The hood closes the front and front roof of a camera pod and holds the driver's window.

Take as datum the pod's front face, its centreline and the top of the well that it sinks into, with the pod raised. The hood fits between two flank walls whose edges are 60.2 mm apart, and meets the rear roof 53.2 mm back. Its outside has to continue theirs: upright to 32 mm up, then sloping to 21 mm back at 57 mm up, then level. The skirt ends 21 mm below the datum.

M3 x 8 screws come in through the flanks, 3.5 mm thick, at 40 back/46.5 up, 14/29 and 36/37 on each side. The flanks' inner faces are 77 mm apart. The pod's floor, an aluminium sheet 4 mm thick, ends 3 mm behind the front face, 5.5 to 9.5 mm up. The window is glass, 38 x 25 x 1.5 mm, centred on the slope, with a wide-angle camera behind it.

It may hit pipes with 180 N, and gets foam on it. 20 needed yearly.

The hood is a bent wall, 2.5 mm thick and 59.7 mm wide, which leaves 0.25 mm to each flank. PETG suits the shape and the number; it is printed standing on its flat roof.

The screws come from the sides, but the hood is narrower than the space between the flanks. Lugs therefore reach out behind the flank walls to 76.8 mm across. They hold heat-set M3 inserts, which stand repeated opening better than threads cut in plastic. A push of 180 N from the front would put 30 N on each of the six screws if they shared it evenly, but the lower pair sits nearest the front. A blow level with that pair, 29 mm up, can put up to 90 N on each of the two. Lower down, the front wall bends back 0.5 mm and rests on the pod's floor.

The glass lies in a pocket 39 x 26 mm and 1.5 mm deep, flush with the slope, so foam finds no edge to build up on. Behind it the opening is 34 x 21 mm. That leaves a ledge 1 mm thick, on which the glass bears by 2 mm all round and is glued.

The model, in build123d:

```python
"""Pod hood.

x runs rearward and z up. The pod's front face is at x = -34, its centreline at y = 0 and the top of the well at z = 138.
"""

import math
from dataclasses import dataclass, replace
from functools import cache
from build123d import *

CUT, KEEP = Mode.SUBTRACT, Mode.INTERSECT
LEFT, RIGHT = SIDES = (-1, 1)
SUNK = "ISO10642"
BUTTON = "ISO7380"
TAPPING = "TAPPING"
PITCH = {2: 0.4, 3: 0.5, 4: 0.7, 5: 0.8}
CLEARANCE = {2: 2.4, 2.2: 2.5, 2.9: 3.4, 3: 3.4, 4: 4.5, 5: 5.5}
SINK = 2.24  # countersunk head over thread diameter, ISO 10642


class Via(tuple):
    """A point of an outline that an arc runs through, between its two neighbours."""


@dataclass(frozen=True)
class Bore:
    """A hole from a point on a face. A blind one ends in the drill's point."""
    at: tuple
    along: tuple
    d: float
    depth: float
    blind: bool = False
    ream: bool = False
    sink: float = 0
    tap: float = 0
    pitch: float = 0
    tap_depth: float = 0


def onward(at, along, distance):
    return tuple(a + b * distance for a, b in zip(at, along))


def across(side):
    return (0, side, 0)


def threaded(at, along, m, tap_depth, depth=None, pitch=None):
    """A tapped hole: through, unless it is drilled to a depth of its own."""
    pitch = pitch or PITCH[m]
    return Bore(at, along, round(m - pitch, 1), depth or tap_depth, bool(depth), tap=m, pitch=pitch, tap_depth=tap_depth)


@dataclass(frozen=True)
class Screws:
    """Like screws: each head's seat and direction, and the thickness that they clamp."""
    standard: str
    m: float
    length: float
    grip: float
    heads: list

    @property
    def bought(self):
        return f"{self.standard} {'' if self.standard == TAPPING else 'M'}{self.m}x{self.length}"

    def on(self, side):
        return replace(self, heads=[(at, way) for at, way in self.heads if at[1] * side > 0])

    def places(self, deeper=0):
        return [Plane(onward(at, way, deeper), z_dir=-Vector(way)).location for at, way in self.heads]

    def clear(self, depth=None):
        sink = round(SINK * self.m, 2) if self.standard == SUNK else 0
        return [Bore(at, way, CLEARANCE[self.m], depth or self.grip, sink=sink) for at, way in self.heads]

    def wells(self, d, depth):
        return [Bore(onward(at, way, -depth), way, d, depth) for at, way in self.heads]

    def tapped(self, through=None):
        full = math.ceil(2 * (self.length - self.grip + 1.5 * PITCH[self.m])) / 2
        deep = None if through else full + math.ceil(5 * PITCH[self.m]) / 2
        return [threaded(onward(at, way, self.grip), way, self.m, through or full, deep) for at, way in self.heads]

    def pilots(self):
        """Holes in plastic, for the screw's own thread or for a heat-set insert."""
        d = round(0.78 * self.m, 1) if self.standard == TAPPING else self.m + 1
        return [Bore(onward(at, way, self.grip), way, d, max(self.length - self.grip, 4) + 1.5) for at, way in self.heads]


def from_sides(half, spots):
    """Heads at each (x, z) on the left and then on the right, pointing inward."""
    return [((x, s * half, z), across(-s)) for s in SIDES for x, z in spots]


WALL = 2.5
POD_HALF, POD_ROOM, HOOD_HALF, HOOD_END, POD_LOW, POD_TOP = 42, 38.5, 30, 19, 117, 195  # its skirt stays in the well
POD_FRONT, POD_BROW, POD_REAR, POD_CHIN, POD_BLEND = -34, -13, 64, 170, 2
GLASS = (25, 38, 1.5)
VIEW = Plane(((POD_FRONT + POD_BROW) / 2, 0, (POD_CHIN + POD_TOP) / 2), x_dir=(POD_BROW - POD_FRONT, 0, POD_TOP - POD_CHIN), z_dir=(POD_CHIN - POD_TOP, 0, POD_BROW - POD_FRONT))
HOOD_SCREWS = Screws(SUNK, 3, 8, POD_HALF - POD_ROOM + 0.1, from_sides(POD_HALF, [(6, 184.5), (-20, 167)]))
PANEL_SCREWS = Screws(BUTTON, 3, 8, POD_HALF - POD_ROOM + 0.1, from_sides(POD_HALF, [(2, 175)]))


def square_to(axis, at):
    """The sketch plane across an axis. Its coordinates are (y, z), (x, z) or (x, y)."""
    return {"X": Plane.YZ.offset(at), "Y": Plane.XZ.offset(-at), "Z": Plane.XY.offset(at)}[axis]


def outline(points):
    """A closed sketch through corners (u, v), rounded corners (u, v, radius) and arcs."""
    count = len(points)
    with BuildSketch(mode=Mode.PRIVATE) as sketch:
        with BuildLine():
            for k, point in enumerate(points):
                after = points[(k + 1) % count]
                if isinstance(point, Via):
                    ThreePointArc(points[k - 1][:2], tuple(point), after[:2])
                elif not isinstance(after, Via):
                    Line(point[:2], after[:2])
        make_face()
        for point in points:
            if len(point) == 3:
                fillet(sketch.vertices().sort_by_distance((*point[:2], 0))[0], point[2])
    return sketch.sketch


def oblong(u0, u1, v0, v1, r=0):
    return [(u, v, r) if r else (u, v) for u, v in ((u0, v0), (u1, v0), (u1, v1), (u0, v1))]


def push(axis, start, end, sketch, mode):
    extrude(square_to(axis, start) * sketch, end - start, dir=getattr(Axis, axis).direction, mode=mode)


def prism(axis, start, end, points, mode=Mode.ADD):
    push(axis, start, end, outline(points), mode)


def rod(axis, start, end, d, *centres, mode=Mode.ADD):
    with BuildSketch(mode=Mode.PRIVATE) as sketch:
        with Locations(*(centres or [(0, 0)])):
            Circle(d / 2)
    push(axis, start, end, sketch.sketch, mode)


def block(xs, ys, zs, mode=Mode.ADD):
    prism("Z", *zs, oblong(*xs, *ys), mode)


def drill(holes):
    cutters = []
    for hole in holes:
        r = hole.d / 2
        mouth = [(r, 0)]
        if hole.sink:
            mouth = [(hole.sink / 2, 0), (r, hole.sink / 2 - r)]
        if hole.tap:
            mouth = [(hole.tap / 2, 0), (hole.tap / 2, hole.tap_depth)] + [(r, hole.tap_depth)] * hole.blind
        end = [(r, hole.depth)] * (hole.blind or not hole.tap) + [(0, hole.depth + hole.blind * 0.6 * r)]
        if hole.blind and hole.ream:  # the drill goes ahead of the reamer
            end[1:] = [(r - 0.1, hole.depth), (r - 0.1, hole.depth + 0.5), (0, hole.depth + 0.5 + 0.6 * (r - 0.1))]
        section = Face(Wire.make_polygon([(u, 0, v) for u, v in [(0, 0), *mouth, *end]]))
        cutters.append(Plane(hole.at, z_dir=hole.along) * Solid.revolve(section, 360, Axis.Z))
    if cutters:
        add(cutters, mode=CUT)


def spots(screws):
    """Where screws along y stand in the side view."""
    return [(at[0], at[2]) for at, _ in screws.heads]


def pod_line(inset, low):
    return [(POD_FRONT + inset, low), (POD_REAR - inset / 2, low), (POD_REAR - inset / 2, 171 - 0.3 * inset, 6), (49 - 0.3 * inset, POD_TOP - inset, 3),
            (POD_BROW + 0.47 * inset, POD_TOP - inset, 4), (POD_FRONT + inset, POD_CHIN - 0.36 * inset, 4)]


def pod_form(inset, half, low):
    """The pod with its bevelled flanks: its outside, or with an inset its room."""
    rows = [(-half, inset + 5 * (half - HOOD_HALF) / (POD_HALF - HOOD_HALF)), (-HOOD_HALF, inset)]
    rows += [(-y, more) for y, more in rows[::-1]]
    lines = [[(p[0] - inset / 2 * (p[0] > 55), *p[1:]) for p in pod_line(more, low)] for _, more in rows]
    with BuildPart(mode=Mode.PRIVATE) as form:
        loft([square_to("Y", y) * outline(line) for (y, _), line in zip(rows, lines)], ruled=True)
        if not inset:
            fillet([edge for face in form.faces().filter_by(Plane.XZ) for edge in face.edges() if edge.center().Z > low + 1], POD_BLEND)
    return form.part


@cache
def pod_skin():
    with BuildPart(mode=Mode.PRIVATE) as skin:
        add(pod_form(0, POD_HALF, POD_LOW))
        add(pod_form(WALL, POD_ROOM, POD_LOW - 1), mode=CUT)
    return skin.part


lug_end, edge = POD_ROOM - 0.1, HOOD_HALF - 0.15
with BuildPart() as hood:
    add(pod_skin())
    block((-50, HOOD_END), (-edge, edge), (0, 200), KEEP)
    for s in SIDES:  # lugs for the flanks' screws
        prism("Y", s * 24, s * lug_end, [(-2.5, 171, 3), (10, 171, 3), (10, 188.3, 2), (-2.5, 188.3, 2)])
        block((-2.5, 10), (s * 24, s * edge), (180, POD_TOP - 1))
        rod("Y", s * 24, s * lug_end, 8, spots(HOOD_SCREWS)[1])
        block((POD_FRONT + 1, -20), (s * 24, s * edge), (163.5, 169.5))
    extrude(VIEW * outline(oblong(-GLASS[0] / 2 - 0.5, GLASS[0] / 2 + 0.5, -GLASS[1] / 2 - 0.5, GLASS[1] / 2 + 0.5, 2.5)), GLASS[2], both=True, mode=CUT)
    extrude(VIEW * outline(oblong(2 - GLASS[0] / 2, GLASS[0] / 2 - 2, 2 - GLASS[1] / 2, GLASS[1] / 2 - 2, 2)), 2 * WALL, both=True, mode=CUT)
    drill(HOOD_SCREWS.pilots() + PANEL_SCREWS.pilots())

result = hood.part
```
